Air leaks in at both ends of a sweeping roller, under the steel end plates, and we want that gap closed. Take the roller's axis as datum. At work the floor is 42.5 mm below it and the plates' lower edges 33 mm below. The chamber's rear wall is 50 mm behind the axis. In front, a rubber flap crosses the level of the plates' edge 36 mm ahead of it.

On the right there is a flat plate to fix to, 6 mm from the end of the turning roller. On the left the only surface is a cap behind the 4 mm end plate, seen through a round opening of 93 mm about the axis. One shape should serve both ends. It drags on hard floors at 1 m/s and meets sills. We use 4,000 a year.

This is a wearing seal that must bend over a sill and spring back, so it is 2 mm EPDM sheet, cut on a steel-rule die and bonded on.

The sealing strip runs from 42 mm ahead of the axis to 49.5 mm behind it. That passes the point where the flap takes over and stops just short of the rear wall. Its lower edge is 43 mm below the axis, so it presses 0.5 mm into the floor. Its upper edge lies 0.5 mm under the end plate.

A tab in the middle, 62 mm wide, rises 11.5 mm above the strip and carries the glue. The left side sets its width: at the level where the tab begins, the round opening is about 64 mm across. The same tab bonds to the flat plate on the right, where 2 mm of rubber leaves 4 mm to the roller.

CAD program (CadQuery, mm):

```python
"""Side skirt, drawn flat: x runs to the rear and y up, and the roller's axis passes through x = 62, y = 45."""

import cadquery as cq

ROLLER_Y = 62
DECK_Y = (-97, 112)
DECK_LOW = 12
SKIRT_T = 2
SKIRT_LOW = 2
SIDE_SKIRT = [
    (20, SKIRT_LOW),
    (DECK_Y[1] - 0.5, SKIRT_LOW),
    (DECK_Y[1] - 0.5, DECK_LOW - 0.5),
    (ROLLER_Y + 31, DECK_LOW - 0.5),
    (ROLLER_Y + 31, 23),
    (ROLLER_Y - 31, 23),
    (ROLLER_Y - 31, DECK_LOW - 0.5),
    (20, DECK_LOW - 0.5),
]

skirt = (
    cq.Workplane("XY")
    .polyline(SIDE_SKIRT)
    .close()
    .extrude(SKIRT_T)
    .edges("|Z and (not >Y)")
    .fillet(1)
    .edges("|Z and >Y")
    .fillet(2)
)

result = skirt
```
